This piece carries one side of a 440 mm wide, 500 mm deep enclosure in a rack and guides it as it slides in; it bears 250 N. On the left rail, measure from the front post's back face, the unit's middle hole, and the front face of the 41 mm high channel behind it. The channel runs from 35 to 560 mm, with rivets at 51, 174, 294.5, 415 and 552.5 mm on the middle line. On the same line it has 5 mm holes at 63 and 540.5 mm and 4 mm holes at 162, 282.5 and 403 mm, which the piece must match. The enclosure's side lies 4.75 mm inboard of the channel's face, and its underside 20 mm below the middle. A latch lever, up to 20 mm high, fills the piece's own layer back to 33 mm and swings inboard. A second lever's tail, 11 mm high, comes forward to 562 mm. The rack unit is 44.45 mm high. The same piece must serve left and right rails: 40,000 a year. On the right one it lies end for end, and these lengths run forward from 595 mm behind the front post.

The piece is a web with a ledge, so I bend it from one sheet: galvanised DX51D, 1.5 mm, formed and coined in a press tool. One tool for both hands pays at 40,000.

The ledge is 20 mm wide, with 16.75 mm under a centred enclosure. Eleven small darts across the bend, 53 mm apart, keep it square. Its ends are coined down by 1.1 mm over 3 mm, so the enclosure's edge doesn't catch.

A bead 510 mm long stands 1 mm proud of the web. It stiffens the web and leaves the enclosure 2.25 mm of play at the bead. At the ledge there is less: the darts reach 2.1 mm in from the web, so a sharp lower edge has only 1.1 mm before it meets them. Its flanks slope at only 30 degrees, which the sheet can follow without tearing. A pad of the same height borders the front cut-out.

That cut-out reaches back to 37 mm and clears the lever. A notch 3 mm deep and 15 mm high clears the other lever's tail. The five rivet holes are countersunk to 6 mm, so no head stands in the enclosure's way.

The top edge is drawn 22.5 mm above the middle, but the rack unit ends at 22.2 mm. The rail sinks only 0.2 mm in the posts' holes, which isn't enough, so the top edge must be trimmed by 0.3 mm.

CAD program (CadQuery, mm):

```python
"""Shelf.

x and z are the brief's, for the left rail. y = 0 is the web's inboard face, 1.5 mm inboard of the channel's front face,
and y grows toward the channel.
"""

import cadquery as cq
from math import radians, tan

T, CORNER = 1.5, 1  # sheet of shelf, channels and levers, and punched corners
SHELF_START, SHELF_END, SHELF_H, SHELF_R = 3.5, 562, 44, 1.2
SHELF_TOP = SHELF_H / 2 + 0.5  # drawn 0.5 mm high, as the rail sinks a little in the posts' holes under load
LEDGE, LEDGE_CORNER, LEDGE_Z = 20, 3, SHELF_TOP - SHELF_H + T
LEAD_L, LEAD_H = 3, 1.1  # a coined lead-in at each end of the ledge
RAISED, SLOPE = 1, 30  # height of bead and pad, and angle of their flanks
BEAD_START, BEAD_END, BEAD_W, BEAD_Z = 47.5, 557.5, 6.5, 13.5
PAD_END, PAD_H = 43, 30
DART_FIRST, DART_PITCH, DARTS, DART_RISE, DART_R = 18, 53, 11, 1.5, 2.5
FRONT_CUT = [(0, -12.5), (5.5, -12.5), (10, -9), (29, -9), (37, -7), (37, 10), (29.5, 10), (29.5, 25), (0, 25)]
REAR_CUT_DEEP, REAR_CUT_H = 3, 15
HOLES = [(63, 5), (162, 4), (282.5, 4), (403, 4), (540.5, 5)]  # place and diameter
RIVETS_X = [51, 174, 294.5, 415, 552.5]
RIVET_HOLE = 4.2
SINK_D = 6


def bead_and_pad(y):
    """Bead and pad with sloping flanks, raised from the sheet's face at y."""
    foot = BEAD_W / 2 - y * tan(radians(SLOPE / 2))
    bead, pad = [], []
    for level, r in (y, foot), (y - RAISED, foot - RAISED / tan(radians(SLOPE))):
        bead.append(
            cq.Workplane("XZ", origin=((BEAD_START + BEAD_END) / 2, level, BEAD_Z))
            .slot2D(BEAD_END - BEAD_START - BEAD_W + 2 * r, 2 * r)
            .val()
        )
        pad.append(
            cq.Workplane("XZ", origin=(0, level, 0))
            .rect(2 * PAD_END - BEAD_W, PAD_H - BEAD_W)
            .offset2D(r)
            .val()
        )
    return cq.Workplane(obj=cq.Solid.makeLoft(bead, True)).union(cq.Workplane(obj=cq.Solid.makeLoft(pad, True)))


def shelf_form(extra=0):
    """The shelf as it leaves the forming tool; extra is the rim that is trimmed off."""
    form = (
        cq.Workplane("YZ", origin=(SHELF_END + extra, 0, 0))
        .moveTo(T, SHELF_TOP + extra)
        .lineTo(T, LEDGE_Z + SHELF_R)
        .tangentArcPoint((-SHELF_R, LEDGE_Z - T), relative=False)
        .lineTo(-LEDGE - extra, LEDGE_Z - T)
        .lineTo(-LEDGE - extra, LEDGE_Z)
        .lineTo(-SHELF_R, LEDGE_Z)
        .tangentArcPoint((0, LEDGE_Z + SHELF_R), relative=False)
        .lineTo(0, SHELF_TOP + extra)
        .close()
        .extrude(-(SHELF_END + extra + 2 * PAD_END))
    )
    for y in 0, T:  # bead and pad, then their hollow backs
        form = form.cut(bead_and_pad(y)) if y else form.union(bead_and_pad(y))
        for level, radius in (y, SHELF_R + y), (y - RAISED, SHELF_R + T - y):
            outlines = cq.selectors.BoxSelector(
                (-PAD_END - 1, level - 0.01, -PAD_H / 2 - 1),
                (BEAD_END, level + 0.01, BEAD_Z + BEAD_W),
            )
            form = form.edges(outlines).fillet(radius)
    form = form.cut(
        cq.Workplane("YZ", origin=(SHELF_START - extra, 0, 0))
        .rect(4 * SHELF_H, 4 * SHELF_H)
        .extrude(-3 * PAD_END)
    )

    corner = cq.Plane(origin=(DART_FIRST, 0, LEDGE_Z), xDir=(1, 0, 0), normal=(0, -1, -1))
    darts = [k * DART_PITCH for k in range(DARTS)]
    ribs = (  # ribs across the bend, which keep the ledge square
        cq.Workplane(corner)
        .pushPoints([(x, DART_RISE - DART_R) for x in darts])
        .circle(DART_R)
        .extrude(DART_R, both=True)
        .intersect(
            cq.Workplane("XY", origin=(0, -LEDGE, LEDGE_Z)).box(SHELF_END, LEDGE, LEDGE, centered=False)
        )
    )
    hollows = (  # the darts' hollow backs
        cq.Workplane(corner)
        .pushPoints([(x, DART_RISE - DART_R - T) for x in darts])
        .slot2D(2 * DART_R, 2 * (DART_R - T), 90)
        .extrude(2 * DART_R, both=True)
    )
    return form.union(ribs).cut(hollows)


def lead_ins():
    """The wedges that are coined into the ends of the ledge."""
    wedges = cq.Workplane("XZ", origin=(0, -SHELF_R, 0))
    for end, inward in (SHELF_START, 1), (SHELF_END, -1):
        corners = [(LEAD_L, 0), (-T, 0), (-T, LEAD_H), (0, LEAD_H)]
        wedges = wedges.polyline([(end + inward * x, LEDGE_Z - z) for x, z in corners]).close()
    return wedges.extrude(LEDGE)


shelf = shelf_form()
shelf = shelf.edges("|Z").edges("<Y").fillet(LEDGE_CORNER)
shelf = shelf.edges("|Y").edges(">Z").fillet(CORNER)
shelf = shelf.cut(lead_ins())

cuts = (  # room for the two levers
    cq.Workplane("XZ", origin=(0, 2 * T, 0))
    .polyline(FRONT_CUT)
    .close()
    .moveTo(SHELF_END, 0)
    .rect(2 * REAR_CUT_DEEP, REAR_CUT_H)
    .extrude(4 * T)
    .edges("|Y")
    .fillet(CORNER)
)
shelf = shelf.cut(cuts)

for x, d in HOLES:
    shelf = shelf.copyWorkplane(cq.Workplane("XZ")).pushPoints([(x, 0)]).hole(d)
shelf = (
    shelf.copyWorkplane(cq.Workplane("XZ"))
    .pushPoints([(x, 0) for x in RIVETS_X])
    .cskHole(RIVET_HOLE, SINK_D, 90)
)

result = shelf
```
